- Keeps two windings of a motor apart where their end turns lie one inside the other, at each end of the stator.
- The inner bundle is about 110 mm across its outside. The outer bundle is about 111 mm across its inside. Both give a little until they are varnished.
- Measured from the core's end face, the bundles run from 3 to 20 mm.
- Slot insulation stands 3 mm out of the core all round and can carry the part's edge.
- It goes in along the axis, inside the outer bundle, before the inner bundle is wound.
- Up to 450 V between the windings; 130 °C.
- 40,000 a year.

Enamel alone shouldn't separate two windings that may differ by 450 V and press on each other, so a continuous barrier stands between them. A plain band does it: 111 mm across the outside and 18 mm wide. It stands on the slot insulation at 3 mm and ends at 21, so it overtops the end turns by 1 mm and no wire can lean across.

I use polyester film, which suits 130 °C and takes varnish. At 0.35 mm it is stiff enough to stand on its edge until the inner bundle is in, and thin enough for the space between the bundles. It is a straight strip cut from the roll and curled into a ring, with no holes or notches. A strip of just the ring's girth, 348 mm, would only butt, and any gap there would let the windings touch. So the strip is 363 mm long, and one end laps about 15 mm inside the other; the bundles give enough for the double thickness. Varnish fixes it.

The part in CadQuery (millimetres):

```python
"""Phase paper. It stands on the slot insulation and parts the end turns of the two windings.

Z = 0 is the edge that stands there, 3 mm out from the core's end face; Z points away from the core.
"""

import cadquery as cq

WEDGE_T = 0.35
CUFF = 3
PHASE_R = 55.5
COIL_END = 20
LAP = 15  # one end of the strip lies so far inside the other
JOG = 5  # the length over which it steps inward

inner = PHASE_R - WEDGE_T
outer = PHASE_R
length = COIL_END - CUFF + 1

step = WEDGE_T + 0.05  # the lapped layers are drawn just clear of each other


def on(radius, y):
    """The point of that circle at height y, on the side where the ends lap."""
    return (radius**2 - y**2) ** 0.5, y


result = (
    cq.Workplane("XY")
    .moveTo(outer, 0)
    .threePointArc((-outer, 0), on(outer, -JOG))
    .lineTo(outer - step, 0)
    .threePointArc(on(outer - step, LAP / 2), on(outer - step, LAP))
    .lineTo(*on(inner - step, LAP))
    .threePointArc(on(inner - step, LAP / 2), (inner - step, 0))
    .lineTo(*on(inner, -JOG))
    .threePointArc((-inner, 0), (inner, 0))
    .close()
    .extrude(length)
)
```
